A toy wagon is pulled and pushed through a swinging bar at each end. Datum: the bar's pivot axis and the top of the deck.
- Pivot: a 3 mm shank, 1.4 long, under the 0.5 mm deck.
- At 16 mm out the bar passes a slot in the end beam, 16.8 wide and open down to 5.1 below datum. It must swing 16 degrees each way.
- It carries its own hook on a 1.6 mm pin, 29 out and 1 below datum. The hook's ears stand 9.0 apart, outside the bar's head.
- The next wagon's hook rests on that pin. Its neck is 2.4 wide; its barb is 5.4 wide and reaches 3.9 above datum. The bar must catch the barb.
- Pushed, that hook's heel, which reaches 4.8 below the pin, must meet the bar below the pin.
- 10 N either way; 20,000 a year.

One pressing in 1 mm steel, blackened, can be pivot eye, bar and head together. The bar starts 0.3 mm under the deck and cranks down to 4.8 below datum, just inside the slot's foot. At 5.4 mm wide it swings 19 degrees before it meets the slot's edges.

The head is a folded channel 8.4 wide, which leaves 0.3 each side inside the hook's ears and 6.4 inside for the barb. Two lips fold in at its front, 3.2 apart: the neck passes and the barb does not. The floor runs on as a round tongue, 4.6 mm beyond the pin and 2.8 below it, for the heel to butt on.

The worst pull acts 3.9 above datum, 8.2 above the middle of the low part. That gives 10 x 8.2 / 0.9 + 10 / 5.4, about 93 MPa; soft sheet yields above 140. Each cheek also has a half-round window.

The part in CadQuery (millimetres):

```python
"""Drawbar. About its rivet, x outward, the top of the deck at z = 0. The lips of the head catch the next wagon's barb."""

import math
import cadquery as cq

TIN = 0.5
BAR_T = 1
BAR_R = 0.5
BAR_W = 5.4
BAR_PLAY = 0.3
BAR_DROP = 4.8
HEAD_W, HEAD_REAR, HEAD_FRONT, HEAD_H, HEAD_ARCH, LIP_H, LIP_GAP = 8.4, 24, 32.4, 8.8, 1.4, 4, 3.2
PIN_X = 29
PIN_DROP = 1
PIN_HOLE = 1.8
RIVET_D = 3

t, bend = BAR_T, BAR_T + BAR_R
high, low = -TIN - BAR_PLAY - t / 2, t / 2 - BAR_DROP
front, top = HEAD_FRONT - bend, HEAD_H - BAR_DROP

# The cranked strip, cut to the outline of the bar
miter = t / 2 * math.tan(math.radians(22.5))
knee, foot = 6, 6 + high - low
near = cq.selectors.NearestToPointSelector
strip = (
    cq.Workplane("XZ")
    .polyline([
        (-5, high + t / 2), (knee + miter, high + t / 2), (foot + miter, low + t / 2), (front + 5, low + t / 2),
        (front + 5, low - t / 2), (foot - miter, low - t / 2), (knee - miter, high - t / 2), (-5, high - t / 2),
    ])
    .close()
    .extrude(5, both=True)
    .edges(near((knee + miter, 0, high + t / 2)) + near((foot - miter, 0, low - t / 2)))
    .fillet(bend)
    .edges(near((knee - miter, 0, high - t / 2)) + near((foot + miter, 0, low + t / 2)))
    .fillet(BAR_R)
)
outline = (
    cq.Workplane("XY")
    .center(front / 2, 0)
    .slot2D(front + BAR_W, BAR_W)
    .extrude(-2 * BAR_DROP)
    .union(cq.Workplane("XY").circle(3.5).extrude(-2 * BAR_DROP))
    .cut(cq.Workplane("XY").circle(RIVET_D / 2 + 0.1).extrude(-2 * BAR_DROP))
)
bar = strip.intersect(outline)

# The head: a channel with arched cheeks
arch = (
    cq.Workplane("XZ")
    .moveTo(HEAD_REAR, top)
    .threePointArc(((HEAD_REAR + front) / 2, top + HEAD_ARCH), (front, top))
    .close()
    .extrude(HEAD_W / 2, both=True)
)
channel = (
    cq.Workplane("XY", origin=(HEAD_REAR, 0, t - BAR_DROP))
    .box(front - HEAD_REAR, HEAD_W - 2 * t, 2 * HEAD_H, centered=(False, True, False))
    .edges("|X and <Z")
    .fillet(BAR_R)
)
head = (
    cq.Workplane("XY", origin=(HEAD_REAR, 0, -BAR_DROP))
    .box(front - HEAD_REAR, HEAD_W, HEAD_H, centered=(False, True, False))
    .edges("|X and <Z")
    .fillet(bend)
    .union(arch)
    .cut(channel)
)

# The lips, bent inward from the cheeks
lip_plane = cq.Workplane("XY", origin=(front - 1, 0, top - LIP_H))
mouth = (
    lip_plane
    .box(HEAD_FRONT - t - front + 1, HEAD_W - 2 * t, LIP_H, centered=(False, True, False))
    .edges("|Z and >X")
    .fillet(BAR_R)
)
lips = (
    lip_plane
    .box(HEAD_FRONT - front + 1, HEAD_W, LIP_H, centered=(False, True, False))
    .edges("|Z and >X")
    .fillet(bend)
    .cut(mouth)
    .cut(lip_plane.box(5, LIP_GAP, LIP_H, centered=(False, True, False)))
)

# The half-round windows and the pin holes through both cheeks
windows = (
    cq.Workplane("XZ")
    .moveTo(PIN_X - 2.8, 2)
    .threePointArc((PIN_X - 1.4, 3.4), (PIN_X, 2))
    .close()
    .extrude(HEAD_W, both=True)
)
pin = cq.Workplane("XZ").center(PIN_X, -PIN_DROP).circle(PIN_HOLE / 2).extrude(HEAD_W, both=True)

result = bar.union(head).union(lips).cut(windows).cut(pin)
```
